This pinion drives a servo's output gear, so it has the most heavily loaded teeth in the train. It turns on a fixed hardened pin, 1.99 mm across.

Heights start at the top of the gear below it on the same pin; a bronze thrust face stands at 7.65 mm.

- Output gear: 34 teeth, module 0.5, 25 degrees, profile shift -0.3, axis at 11 mm, from 0.15 to 4.55 mm.
- Its own wheel: hardened steel, 2.6 mm thick, 4.00 mm bore, about 14.6 mm across, from 4.85 to 7.45 mm. It is pressed on from above and brings 0.85 N m.

At stall the output mesh takes 311 N tangentially and the bearing on the pin 441 N, in either direction. Speed is up to 290 rpm, in grease. Play on the pin shows up directly at the servo's arm. Volume: 3,000 a year.

Centre distance and module call for 10 teeth. A profile shift of +0.3 avoids undercut and gives a 4.05 mm root, with 1 mm of steel over the bore. The root stress is about 311 / (4.4 x 0.5 x 0.41) = 345 MPa, so I use 16MnCr5, case-hardened.

The whole length bears on the pin: 441 / (7.35 x 1.99) = 30 MPa. Teeth alone would raise that by half, so here the bore runs on through the seat at one size, 2.03 mm. The wheel's press fit closes it by about 0.009 mm under the seat and still leaves 0.03 mm of play.

The seat is 4.02 mm across, 0.02 mm tight in the wheel, which grips it with about 360 MPa: some 2.7 N m at a friction of 0.12, three times the load.

It is turned, reamed, hobbed, hardened, then ground on the seat. Teeth 4.8 mm wide and a 2.75 mm seat leave 0.05 mm of float at each end.

The model, in build123d:

```python
"""Third pinion. It runs on the whole length of its bore.

It is drawn upside down: z = 0 is the shoulder that the wheel rests on, at 4.85 mm in the servo, and the seat points to -z.
"""

from math import acos, cos, pi, radians, sin, tan
from build123d import *

DOWN = (Align.CENTER, Align.CENTER, Align.MAX)
STAGES = [(0.3, 10, 50, 0.03), (0.3, 12, 48, 0.02), (0.4, 10, 35, 0.01), (0.5, 10, 34, 0.01)]
PRESSURE_ANGLE, SHIFT, TIP_CUT = 25, 0.3, 0.15
PRESS = 0.02
RUNNING_BORE, BORE_LEAD_IN = 2.03, 0.1  # reamed; it keeps the running play once the wheel's press fit has closed it under the seat
THIRD_SEAT_D = 4
THIRD_SEAT_L = 2.75
THIRD_PINION_W = 4.8


def tip_diameter(module, teeth, shift):
    return module * (teeth + 2 + 2 * shift - 2 * TIP_CUT * (shift > 0))


def toothed(module, teeth, shift, backlash):
    """An involute gear's face, with a tooth on +x."""
    a, pitch_r = radians(PRESSURE_ANGLE), module * teeth / 2
    base_r = pitch_r * cos(a)
    tip_r = tip_diameter(module, teeth, shift) / 2
    root_r = pitch_r + module * (shift - 1.25)
    low_r = max(base_r, root_r)

    def half_tooth(r):
        b = acos(min(base_r / r, 1))
        return (module * (pi / 2 + 2 * shift * tan(a)) - backlash) / (2 * pitch_r) + tan(a) - a - tan(b) + b

    def at(r, turn):
        return r * cos(turn), r * sin(turn)

    flank, step = [low_r + (tip_r - low_r) * (k / 4) ** 1.5 for k in range(5)], 2 * pi / teeth
    with BuildLine() as tooth:
        for side in (-1, 1):
            for radii in (flank[:3], flank[2:]):
                ThreePointArc(*[at(r, side * half_tooth(r)) for r in radii])
            if low_r > root_r:
                Line(at(root_r, side * half_tooth(low_r)), at(low_r, side * half_tooth(low_r)))
        ThreePointArc(*[at(tip_r, side * half_tooth(tip_r)) for side in (-1, 0, 1)])
        ThreePointArc(*[at(root_r, turn) for turn in (half_tooth(low_r), step / 2, step - half_tooth(low_r))])
    with BuildSketch() as sketch:
        make_face([edge.rotate(Axis.Z, 360 * k / teeth) for k in range(teeth) for edge in tooth.edges()])
    return sketch.sketch


def pinion_face(stage):
    return toothed(STAGES[stage][0], STAGES[stage][1], SHIFT, STAGES[stage][3])


stage = 3
width = THIRD_PINION_W
seat_d = THIRD_SEAT_D
seat_l = THIRD_SEAT_L
bore = RUNNING_BORE
seat_bore = RUNNING_BORE

with BuildPart() as pinion:
    extrude(pinion_face(stage), width)
    Cylinder((seat_d + PRESS) / 2, seat_l, align=DOWN)
    chamfer(pinion.edges().group_by(Axis.Z)[0], BORE_LEAD_IN)
    for end, diameter, depth in ((Location((0, 0, width)), bore, width), (Location((0, 0, -seat_l), (180, 0, 0)), seat_bore, seat_l)):
        with Locations(end):
            CounterSinkHole(diameter / 2, diameter / 2 + BORE_LEAD_IN, depth, counter_sink_angle=90)

result = pinion.part
```
